This part closes a motor controller's plastic base, carries its two cable plugs and cools its driver chip. The datum is the joint with the base, 42 x 65 mm with sides leaning 2 degrees, at the front end. The base has 2 mm walls. Screws of 2.5 mm, with heads 4.4 mm across and 2 mm high, go in 2.5 mm from both edges at each corner. Two plug shells with M14 x 1 stems and 15.6 mm sealed collars stand 53 mm from the front, 22 mm apart; the collars rest 9 mm above the joint, and the shells take cable pull and nut torque. The chip, 14 x 6.1 mm, is 27.5 mm from the front and 2 mm left of the middle. Its top is 2 mm below the joint, under a 1 mm pad of 5 W/mK that wants 0.3 mm of squeeze, and it gives off 1.7 W. A spring finger on the board, 2.5 mm wide, earths the lid and both shells: it presses on the lid's ceiling, 4.2 mm above the joint, 45 mm from the front and 7.5 mm left of the middle. Six lights in a row, 11 mm right of the middle and 9 to 34 mm from the front, and a bar of five, 16.7 mm right of the middle and centred 21 mm from the front, must show on top. Annual quantity is 2,000.

Cable pull, threads and heat all call for metal. The lid is milled from 6061 plate, outside in one set-up and inside in another, which needs no die at this volume. It is then painted on the outside only, with the plug bores masked, since the earth finger, the shells and the thermal pad all need bare metal.

The front is only 6.2 mm high with a 2 mm roof and 1.8 mm walls. The rear rises to 12.4 mm and stays solid down to 4.2 mm above the joint, so each plug gets 4.8 mm of M14 thread under a 15.8 mm bore that its seal closes.

The corner bosses are 7.2 mm across because of the two front screw notches, which are 2.3 mm deep in the 2 mm roof and 5.7 mm across. Over bosses of 5.4 mm, each notch would break into the inside through a slit 0.15 mm wide. At 7.2 mm there is 0.75 mm of metal there.

A post the size of the chip reaches 1.3 mm below the joint and squeezes the pad to 0.7 mm. That gives 0.0007 / (5 × 85 × 10⁻⁶) = 1.6 K/W, or about 3 K at 1.7 W if the chip's whole top conducts, and a few more through its smaller heat slug alone.

Four tabs drop into the base and centre the lid. Six 3 mm holes and a 19.5 x 2.5 mm slot show the lights.

CAD program (build123d, mm):

```python
"""Lid."""

import math
from build123d import *

CLEAR = {2: 2.4, 2.5: 2.9, 3: 3.4, 4: 4.5}
EDGE = 0.3  # broken edges and lead-ins
MOULD_PLAY = 0.25  # round a moulded piece
CASE_W = 42
CASE_L = 65
CASE_R = 2
CASE_DRAFT = 2
BASE_WALL = 2
LID_H, STEP_H, LID_WALL, LID_ROOF, LID_EDGE = 6.2, 12.4, 1.8, 2, 0.4
STEP_R, CROWN_R, FOOT_R = 9, 3, 7.5  # the flat round each plug, and the two blends of the step
PLUG_X = 11
PLUG_Y = 53
PLUG_HOLE_D = 15.8
CORNER_IN, NOTCH_D, NOTCH_DEPTH, CORNER_BOSS_D, LID_HOLE_D = 2.5, 5.7, 2.3, 7.2, CLEAR[2.5]  # the front notches are deeper than the roof, so the bosses are wider than they
CORNERS = [(s * (CASE_W / 2 - CORNER_IN), y) for y in (CORNER_IN, CASE_L - CORNER_IN) for s in (-1, 1)]
MENU_D, MENU_LIGHTS = 3, [(11, 9 + 5 * k) for k in range(6)]
BAR_X = 16.7
BAR_Y = 21
BAR_L = 19.5
BAR_W = 2.5
LID_POCKET_R, TAB_W, TAB_OUT, TAB_IN = 3, 4, BASE_WALL + MOULD_PLAY, 3.6
LID_CEILING = LID_H - LID_ROOF
PLUG_SEAT = STEP_H - 3.4
PLUG_THREAD_D = 14
BOARD_T = 1.6
BOARD_Z = -4.8
BOARD_TOP = BOARD_Z + BOARD_T
DRIVER_AT, DRIVER_SIZE, PAD_T, PAD_SQUEEZE = (-2, 27.5), (14, 6.1, 1.2), 1, 0.3  # its heat slug faces the lid


def pair(x, y=0):
    return [(-x, y), (x, y)]


def slope(angle):
    return math.tan(math.radians(angle))


def on(z, places, facing=1):
    """Places on the face at z; facing is the way that the face looks along Z."""
    return [Pos(x, y, z) * Rot(0, 0 if facing > 0 else 180, 0) for x, y in places]


def case_outline(inset, z):
    """The case's outline at z, drafted both ways from the joint."""
    inset += abs(z) * slope(CASE_DRAFT)
    with BuildSketch(Plane.XY.offset(z)) as sketch:
        with Locations((0, CASE_L / 2)):
            RectangleRounded(CASE_W - 2 * inset, CASE_L - 2 * inset, max(CASE_R - inset, 1))
    return sketch.sketch


def case_body(inset, z):
    with BuildPart() as body:
        extrude(case_outline(inset, 0), z, taper=CASE_DRAFT)
    return body.part


STEP_ANGLE = math.acos(1 - (STEP_H - LID_H) / (CROWN_R + FOOT_R))  # where the step is steepest
FOOT_AT = STEP_R + (CROWN_R + FOOT_R) * math.sin(STEP_ANGLE)


def lid_roof():
    """All that lies under the lid's top. The step sweeps round both plugs."""
    top, foot, far = (STEP_R, STEP_H), (FOOT_AT, LID_H), CASE_L + 10
    steepest = (STEP_R + CROWN_R * math.sin(STEP_ANGLE), STEP_H - CROWN_R * (1 - math.cos(STEP_ANGLE)))

    def profile(plane):
        with BuildSketch(plane) as sketch:
            with BuildLine():
                Polyline(foot, (far, foot[1]), (far, -1), (0, -1), (0, top[1]), top)
                RadiusArc(top, steepest, CROWN_R)
                RadiusArc(steepest, foot, -FOOT_R)
            make_face()
        return sketch.sketch

    with BuildPart() as half:
        forward = Plane((PLUG_X, PLUG_Y, 0), x_dir=(0, -1, 0), z_dir=(-1, 0, 0))
        extrude(profile(forward), 2 * PLUG_X, dir=(-1, 0, 0))
        for s in (-1, 1):
            revolve(profile(forward.offset(PLUG_X - s * PLUG_X)), Axis((s * PLUG_X, PLUG_Y, 0), (0, 0, s)), 90)
            extrude(profile(Plane((s * PLUG_X, PLUG_Y, 0), x_dir=(s, 0, 0), z_dir=(0, -s, 0))), CASE_L, dir=(0, 1, 0))
        with Locations((0, PLUG_Y, top[1])):
            Box(2 * PLUG_X, CASE_L, top[1] + 1, align=(Align.CENTER, Align.MIN, Align.MAX))
    return half.part


def head_seat(y):
    return (LID_H if y < PLUG_Y else STEP_H) - NOTCH_DEPTH


HEAT_POST_Z = BOARD_TOP + DRIVER_SIZE[2] + PAD_T - PAD_SQUEEZE
LID_TABS = [Pos(0, 0), Pos(0, CASE_L) * Rot(0, 0, 180), Pos(CASE_W / 2, 41) * Rot(0, 0, 90), Pos(-CASE_W / 2, 41) * Rot(0, 0, -90)]  # on the outline, y inward


def lid_room():
    """The outline of the lid's inside: bosses in the corners, a rib above each tab, and the post that takes the driver's heat."""
    with BuildSketch() as room:
        add(case_outline(LID_WALL, 0))
        with Locations(*CORNERS):
            Circle(CORNER_BOSS_D / 2, mode=Mode.SUBTRACT)
        with Locations(*LID_TABS):
            RectangleRounded(TAB_W, 2 * TAB_IN, 0.5, mode=Mode.SUBTRACT)
        offset(amount=-LID_POCKET_R)
        offset(amount=LID_POCKET_R)
        add(heat_post(), mode=Mode.SUBTRACT)
    return room.sketch


def heat_post():
    with BuildSketch() as post:
        with Locations(DRIVER_AT):
            RectangleRounded(DRIVER_SIZE[0], DRIVER_SIZE[1], 1)
    return post.sketch


with BuildPart() as lid:
    add(case_body(0, STEP_H + 1))
    add(lid_roof(), mode=Mode.INTERSECT)
    sides = [f for f in lid.faces() if abs(f.normal_at().Z - math.sin(math.radians(CASE_DRAFT))) < 0.01]
    fillet([e for f in sides for e in f.edges() if e.bounding_box().min.Z > LID_H / 2], LID_EDGE)
    with BuildSketch():  # the post, and four tabs that centre the lid in the base
        with Locations(*LID_TABS):
            Rectangle(3 * TAB_W, 2 * TAB_IN)
        add(case_outline(TAB_OUT, 0), mode=Mode.INTERSECT)
        add(lid_room(), mode=Mode.SUBTRACT)
        add(heat_post())
    extrude(amount=HEAT_POST_Z)
    extrude(lid_room(), LID_CEILING, mode=Mode.SUBTRACT)
    with Locations(*[(x, y, head_seat(y)) for x, y in CORNERS]):
        Cylinder(NOTCH_D / 2, STEP_H, align=(Align.CENTER, Align.CENTER, Align.MIN), mode=Mode.SUBTRACT)
    with Locations(*on(STEP_H, pair(PLUG_X, PLUG_Y))):
        CounterBoreHole(PLUG_THREAD_D / 2, PLUG_HOLE_D / 2, STEP_H - PLUG_SEAT, STEP_H - LID_CEILING)
        CounterSinkHole(PLUG_THREAD_D / 2, PLUG_HOLE_D / 2 + EDGE, STEP_H - LID_CEILING, 90)
    with Locations(*on(LID_H, MENU_LIGHTS)):
        Hole(MENU_D / 2, LID_ROOF + 1)
    with BuildSketch(Plane.XY.offset(LID_H)):
        with Locations((BAR_X, BAR_Y)):
            SlotOverall(BAR_L, BAR_W, rotation=90)
    extrude(amount=-LID_ROOF, mode=Mode.SUBTRACT)
    with Locations(*CORNERS):
        Hole(LID_HOLE_D / 2)

result = lid.part
```
